Please design the seal between a motor's rear plate and its encoder cover. Take the motor's axis as the datum, with X across and Y up.

The plate is a 57 mm square whose corners are cut away beyond X ±19 and Y ±19. A ring 43.8 mm across stands on it, round the axis. The cover's four feet rest directly on the plate where X is beyond ±19.25 and Y beyond ±11.75, with an inner corner radius of 5.75 mm. They hold the joint at 0.8 mm everywhere else.

Four M3 threaded holes open through the plate at (±14.75, ±23.75). Their screws end 0.5 mm below the surface, and splashes must not get from these holes into the cover. Over each hole the cover has a blind well 5.5 mm across, whose rim, at least 1.3 mm wide, faces the plate across the 0.8 mm joint. The joint is opened for service. Yearly need: 3,000.

The feet set the gap, so thickness sets the squeeze. A 1 mm nitrile sheet closed to 0.8 mm is pressed by 20%, however hard the screws are tightened. It is a flat shape, cut in one stroke.

The outline follows the plate but steps in at Y ±11.5 on both sides to miss the feet. A 6 mm radius there runs 0.25 mm clear of theirs. The centre hole is 44.3 mm, so the gasket drops over the ring and is centred by it. The narrowest land, between that hole and a foot's corner, is 2.4 mm.

I leave no holes at the tie screws. Their ends lie below the plate's surface, so the plain sheet lies flat over each thread. The rim of the cover's well presses it all round the hole, and that closes the path.

The part in OpenSCAD (millimetres):

```openscad
// Cover gasket.

$fn = 192;

TIE_UP = 47.5 / 2;
BODY_W = 57;
LOBE_R = BODY_W / 2 - TIE_UP;
FLUTE = 19;
RING_D = 43.8;
GASKET_T = 1;
GASKET_PLAY = 0.5;
RELIEF_R = 6;
COVER_EDGE = 1;
FOOT_UP = 11.5;  // the outline steps in here, 0.25 short of the cover's feet
eps = 0.01;

module rounded_rect(width, height, r) {
    offset(r = r)
        square([width - 2 * r, height - 2 * r], center = true);
}

module outline() {
    // round the inner corners where the two bars cross
    offset(r = -RELIEF_R)
        offset(delta = RELIEF_R)
            union() {
                rounded_rect(BODY_W, 2 * FOOT_UP, COVER_EDGE);
                rounded_rect(2 * FLUTE, BODY_W, LOBE_R);
            }
}

module gasket() {
    difference() {
        linear_extrude(height = GASKET_T)
            outline();
        translate([0, 0, -eps])
            cylinder(h = GASKET_T + 2 * eps, r = (RING_D + GASKET_PLAY) / 2);
    }
}

gasket();
```
